A capped marker stands upright in a closed barrel on a toy robot's arm, and a child needs a thumb-operated piece that raises it 16 mm so that it can be grasped. Heights count from the ledge on which this piece rests, radii from the barrel's axis: the marker is 12 mm across above its shoulder, and its cap, 9.2 mm at most, hangs below through the ledge into an O-ring that holds it with about 3 N. The barrel's wall lies between radii 15.7 and 17.5 mm at its foot, leans inward by 0.6° as it rises, and has an upright slot 2.5 mm wide, open at the foot and ending 28.1 mm up; a fixed spigot stands inside the wall from radius 14.3 mm outward, up to 6.8 mm. The raised piece must also clear the throat that guides the marker, 15.3 mm across outside with its foot 19.8 mm up, and the seat of the arm, which begins 25 mm up and 2.9 mm to one side of the slot's middle. We build 20,000 toys a year with one each.

The piece must push under the marker's shoulder in the middle while the thumb works outside the wall. A ring, a web and a knob in one ABS moulding do that without any joint.

The ring is 1.6 mm thick with a 10 mm hole. The cap passes and the 12 mm shoulder doesn't; a slope at the hole's upper edge leads the cap in.

From the ring a web about 2.2 mm thick climbs outward over the spigot and crosses the slot. It is only 5 mm high there, from 7.1 to 12.1 mm, so it meets the slot's end after exactly 16 mm.

The push acts about 19 mm from the marker's axis: 3 N x 19 mm = 57 N mm, which tries to tilt the piece. A shoe inside the wall and the knob outside straddle it over 12 mm of height, and hold that with about 5 N at each end. The knob is 8 mm wide for a thumb.

The slot is open below, so the lifter slides in before the barrel is closed.

The part in CadQuery (millimetres):

```python
"""Spare lifter. z from the underside of the ring, on which the spare marker's shoulder stands. Shoe and knob straddle the barrel's wall."""

import math
import cadquery as cq

INNER_WALL = 1.8
PIN_DRAFT = 0.6
PLAY = 0.1
BARREL_D = 35
BARREL_Z = 108
CAP_Z = 96.8
CAP_SPIGOT = 4
LIFTER_LEDGE = 8.4
LIFTER_RING = 1.6
LIFTER_WEB = 2.2
LIFTER_NECK = 5
LIFTER_KNOB = (8, 2.6, 12)
KNOB_Z = BARREL_Z + CAP_SPIGOT + 0.3


def rise(length, angle=PIN_DRAFT):
    return length * math.tan(math.radians(angle))


def pad(at, size, length, corner=0.0):
    """A block: size at its start, narrowing upwards by PIN_DRAFT. corner rounds the edges along it."""
    part = cq.Workplane("XY", origin=at).rect(*size).extrude(length, taper=PIN_DRAFT)
    if corner:
        part = part.edges("not(<Z or >Z)").fillet(corner)
    return part


LIFTER_RISE = KNOB_Z - CAP_Z - LIFTER_LEDGE
LIFTER_UNDERSIDE = [(7.5, 0), (13.5, LIFTER_RISE)]

wide, thick, high = LIFTER_KNOB
shoe, knob, neck = BARREL_D / 2 - INNER_WALL - 0.65, BARREL_D / 2 + PLAY, LIFTER_RISE + LIFTER_NECK
web = (
    cq.Workplane("YZ")
    .polyline([(6.4, 0), *LIFTER_UNDERSIDE, (knob + 1, LIFTER_RISE), (knob + 1, neck), (shoe - 1, neck), (7.9, 3.5), (6.4, 2.6)])
    .close()
    .extrude(LIFTER_WEB, both=True)
    .intersect(pad((0, 12, 0), (LIFTER_WEB + 2 * rise(LIFTER_RISE), 20), neck + 1))
)
lifter = (
    cq.Workplane("XZ")
    .polyline([(5, 0), (7.9, 0), (7.85, LIFTER_RING), (5.6, LIFTER_RING), (5, LIFTER_RING - 0.8)])
    .close()
    .revolve(360, (0, 0, 0), (0, 1, 0))
    .union(web)
    .union(pad((0, shoe - 0.8, LIFTER_RISE), (5.4, 1.6), high))
    .union(pad((0, knob + thick / 2, LIFTER_RISE), (wide, thick), high, corner=0.8))
)

result = lifter
```
